- Turns a robot's arm and holds one end of a joint reducer's three cranks. Angles are from midway between cranks.
- Arm, at z = 0, closes the grease space: 245 mm rim; M14 on 172 mm at ±7.5°; M10 on 220 mm at ±5.5, ±16.5 and ±27.5°; 10 mm dowels on 136 mm at 0°.
- Ball bearing, 200 mm bore, its outer face against z = 23; below it a 245 mm lip seal.
- Crank bearing cups: 58 mm, at 63 mm radius, z = 25.2 to 41.2, on DIN 472 rings.
- Spur gears on the cranks: 104.4 mm across, z = 4 to 14. Central input shaft: 48 mm.
- End plate at z = 94: M16 screws on 163 mm at ±8.8°, 10 mm taper pins on 122 mm, 8° clockwise from above.
- Two discs in between orbit by 2 mm; their three openings span 36 to 98 mm radius, 81 mm wide.
- Emergency torque 15,680 Nm; 10,000 needed yearly.

The arm flange and the supports for the end plate are best in one piece, because a joint at the foot of each support would add wind-up. Ductile iron, sand cast, gives the flange, three posts and the gear pockets together; turning and milling finish it.

The posts are rounded triangles, 52 mm tall, that follow the disc openings with a 4 mm gap: 2 mm for the orbit and 2 mm spare. M16 threads run 31 mm deep in them.

The gear pockets are 107 mm across and 18 mm deep. That leaves 1.3 mm round each gear and a 5.4 mm land at the rim for liquid gasket. Above them 24 mm of iron holds the crank bearings, with 8 mm of wall between crank bore and main bearing seat. Crank bores and seat are ground with the end plate screwed and pinned on, so both ends of each crank line up.

CAD program (build123d, mm):

```python
"""Carrier."""

import math
from build123d import *

LENGTH = 125
MID_Z = 68
EDGE = 0.5
LEAD_IN = 1
PRESS = 0.02  # interference of the bearing seats and dowels, on the diameter
MOUNT_DOWEL_D = 10
MAIN_ID = 200
MAIN_T = 24
CARRIER_SEAT_D = MAIN_ID + PRESS
PIN_RING_W = 42
DISC_T = 19
SHOULDER_LOW = MID_Z - PIN_RING_W / 2
CRANKS, CRANK_R, CENTRE_HOLE_D = 3, 63, 52
POST_ANGLE = 180 / CRANKS
POST_H = 52
POST_FOOT, POST_TOP = MID_Z - POST_H / 2, MID_Z + POST_H / 2
POST_OUTER_R, POST_CORNER_R, POST_CORNER_ANGLE = 94, 11, 18
POST_NOSE_AT, POST_NOSE_R = 53, 13
SCREW_THREAD = 16
SCREW_PCD = 163
SCREW_SPACING = 25
SCREW_ANGLE = math.degrees(math.asin(SCREW_SPACING / SCREW_PCD))
POST_THREAD_DEPTH = 31
DOWEL_MOUTH_D, DOWEL_MOUTH_DEPTH, DOWEL_PCD, DOWEL_ANGLE = 12, 11, 122, -8
DOWEL_D = 10
DOWEL_TAPER = 1 / 50
DOWEL_DEPTH, DOWEL_DRIVE, DOWEL_DRILL_D = 22, 3, 9.7  # in the post; room to be driven on
DOWEL_Z = POST_TOP - DOWEL_DEPTH
OUTPUT_D, OUTPUT_LEAD_W = 245, 0.6  # h7; the link's H7 rim may reach 6 up this pilot, if it is under 268 across
OUTPUT_SHOULDER = SHOULDER_LOW - MAIN_T
POCKET_D, POCKET_DEPTH, POCKET_CENTRE_D, POCKET_BLEND = 107, 18, 110, 4  # leaves a land of 5.4
INNER_BOLT_THREAD, INNER_BOLT_PCD, INNER_BOLT_ANGLES, INNER_BOLT_DEPTH = 14, 172, (-7.5, 7.5), 23
OUTER_BOLT_THREAD, OUTER_BOLT_PCD, OUTER_BOLT_ANGLES, OUTER_BOLT_DEPTH = 10, 220, (-27.5, -16.5, -5.5, 5.5, 16.5, 27.5), 15
OUTPUT_DOWEL_PCD, OUTPUT_DOWEL_DEPTH = 136, 15
PITCH = {8: 1.25, 10: 1.5, 12: 1.75, 14: 2, 16: 2}  # ISO metric coarse
TAP_RUN_OUT = 2  # pitches of tap drill beyond a thread
DRILL_POINT = 140
REAM_STOCK, REAM_RUN_OUT = 0.2, 2
CUP_D = 58
CRANK_BORE_D = CUP_D - 0.005  # K5: the cups have no play, and yet slide under their preload
TAPER_T = 21
WASHER_T = 2.8
CONE_SEAT = DISC_T + WASHER_T  # from MID_Z, like CUP_SEAT
CUP_SEAT = CONE_SEAT + TAPER_T
BORE_RING_T, BORE_RING_GROOVE_D, BORE_RING_GROOVE_W = 2, 61, 2.15  # DIN 472 58
CRANK_ANGLES = [360 / CRANKS * k for k in range(CRANKS)]
UP, DOWN = (Align.CENTER, Align.CENTER, Align.MIN), (Align.CENTER, Align.CENTER, Align.MAX)


def polar(radius, angle):
    return radius * math.cos(math.radians(angle)), radius * math.sin(math.radians(angle))


def at_posts(pcd, angles):
    """The same holes at each of the three posts."""
    return [polar(pcd / 2, crank + POST_ANGLE + angle) for crank in CRANK_ANGLES for angle in angles]


CRANK_AT = [polar(CRANK_R, angle) for angle in CRANK_ANGLES]
SCREWS_AT = at_posts(SCREW_PCD, (-SCREW_ANGLE, SCREW_ANGLE))
DOWELS_AT = at_posts(DOWEL_PCD, (DOWEL_ANGLE,))
INNER_BOLTS_AT = at_posts(INNER_BOLT_PCD, INNER_BOLT_ANGLES)
OUTER_BOLTS_AT = at_posts(OUTER_BOLT_PCD, OUTER_BOLT_ANGLES)
OUTPUT_DOWELS_AT = at_posts(OUTPUT_DOWEL_PCD, (0,))


def section(points):
    """A half section of (radius, height) points, to revolve about z."""
    with BuildSketch(Plane.XZ) as sketch:
        Polygon(*points, align=None)
    return sketch.sketch


def blind_hole(d, depth, drill_d, run_out):
    """A countersunk hole from z = 0 downward, with its drill's run-out and point."""
    point = drill_d / 2 / math.tan(math.radians(DRILL_POINT / 2))
    with BuildPart() as hole:
        revolve(section([(0, 0), (d / 2 + EDGE, 0), (d / 2, -EDGE), (d / 2, -depth), (drill_d / 2, -depth),
                         (drill_d / 2, -depth - run_out), (0, -depth - run_out - point)]), Axis.Z)
    return hole.part


def tapped_hole(d, depth):
    return blind_hole(d, depth, d - PITCH[d], TAP_RUN_OUT * PITCH[d])


def reamed_hole(d, depth):
    return blind_hole(d, depth, round(d) - REAM_STOCK, REAM_RUN_OUT)


def dowel_seat():
    """(radius, height) at both ends of the taper that runs through end plate and post."""
    return [((DOWEL_D - PRESS + (z - DOWEL_Z) * DOWEL_TAPER) / 2, z) for z in (DOWEL_Z - DOWEL_DRIVE, LENGTH - DOWEL_MOUTH_DEPTH)]


def dowel_hole():
    (small, low), (large, high) = dowel_seat()
    drill, end = DOWEL_DRILL_D / 2, low - REAM_RUN_OUT
    with BuildPart() as hole:
        revolve(section([(0, LENGTH), (DOWEL_MOUTH_D / 2, LENGTH), (DOWEL_MOUTH_D / 2, high), (large, high), (small, low), (drill, low),
                         (drill, end), (0, end - drill / math.tan(math.radians(DRILL_POINT / 2)))]), Axis.Z)
    return hole.part


def mouth(d, edge):
    """The chamfer of a hole that opens upward at z = 0."""
    with BuildPart() as cone:
        Cone(d / 2, d / 2 + edge, edge, align=DOWN)
    return cone.part


def post_outline(grow=0):
    """A rounded triangle on +x: a post, or with `grow` the window round it."""
    corner_at = POST_OUTER_R - POST_CORNER_R
    corner, nose = Vector(*polar(corner_at, POST_CORNER_ANGLE)), Vector(POST_NOSE_AT, 0)
    side = corner - nose
    normal = math.degrees(math.atan2(side.Y, side.X) + math.acos((POST_NOSE_R - POST_CORNER_R) / side.length))
    back = Vector(*polar(POST_OUTER_R + grow, POST_CORNER_ANGLE))
    flank_out = corner + Vector(*polar(POST_CORNER_R + grow, normal))
    flank_in = nose + Vector(*polar(POST_NOSE_R + grow, normal))
    other = lambda p: Vector(p.X, -p.Y)
    with BuildSketch() as sketch:
        with BuildLine():
            ThreePointArc(other(back), (POST_OUTER_R + grow, 0), back)
            RadiusArc(back, flank_out, -(POST_CORNER_R + grow))
            Line(flank_out, flank_in)
            ThreePointArc(flank_in, (POST_NOSE_AT - POST_NOSE_R - grow, 0), other(flank_in))
            Line(other(flank_in), other(flank_out))
            RadiusArc(other(flank_out), other(back), -(POST_CORNER_R + grow))
        make_face()
    return sketch.sketch


def pocket_outline():
    """The room for the three spur gears in the output face."""
    with BuildSketch() as sketch:
        Circle(POCKET_CENTRE_D / 2)
        with Locations(*CRANK_AT):
            Circle(POCKET_D / 2)
        fillet([v for v in sketch.vertices() if abs(math.hypot(v.X, v.Y) - POCKET_CENTRE_D / 2) < 0.01], POCKET_BLEND)
    return sketch.sketch


# Output flange and three posts in one
hole, output, seat = CENTRE_HOLE_D / 2, OUTPUT_D / 2, CARRIER_SEAT_D / 2
groove_z = MID_Z - CUP_SEAT - BORE_RING_T
with BuildPart() as carrier:
    revolve(section([
        (hole, 0), (output - OUTPUT_LEAD_W, 0), (output, LEAD_IN), (output, OUTPUT_SHOULDER - EDGE), (output - EDGE, OUTPUT_SHOULDER),
        (seat, OUTPUT_SHOULDER), (seat, POST_FOOT - LEAD_IN), (seat - LEAD_IN, POST_FOOT), (hole, POST_FOOT)]), Axis.Z)
    with BuildSketch(Plane.XY.offset(POST_FOOT)):
        with PolarLocations(0, CRANKS, POST_ANGLE):
            add(post_outline())
    extrude(amount=POST_H)
    extrude(pocket_outline(), POCKET_DEPTH, dir=(0, 0, 1), mode=Mode.SUBTRACT)
    with Locations(*CRANK_AT):
        Cylinder(CRANK_BORE_D / 2, POST_FOOT, align=UP, mode=Mode.SUBTRACT)
        with Locations((0, 0, POST_FOOT)):
            add(mouth(CRANK_BORE_D, EDGE), mode=Mode.SUBTRACT)
        with Locations((0, 0, groove_z)):
            Cylinder(BORE_RING_GROOVE_D / 2, BORE_RING_GROOVE_W, align=UP, mode=Mode.SUBTRACT)
    with Locations((0, 0, POST_TOP)):
        with Locations(*SCREWS_AT):
            add(tapped_hole(SCREW_THREAD, POST_THREAD_DEPTH), mode=Mode.SUBTRACT)
    with Locations(*DOWELS_AT):
        add(dowel_hole(), mode=Mode.SUBTRACT)
    for places, cutter in ((INNER_BOLTS_AT, tapped_hole(INNER_BOLT_THREAD, INNER_BOLT_DEPTH)),
                           (OUTER_BOLTS_AT, tapped_hole(OUTER_BOLT_THREAD, OUTER_BOLT_DEPTH)),
                           (OUTPUT_DOWELS_AT, reamed_hole(MOUNT_DOWEL_D, OUTPUT_DOWEL_DEPTH))):
        with Locations(*places):
            add(cutter, rotation=(180, 0, 0), mode=Mode.SUBTRACT)

result = carrier.part
```
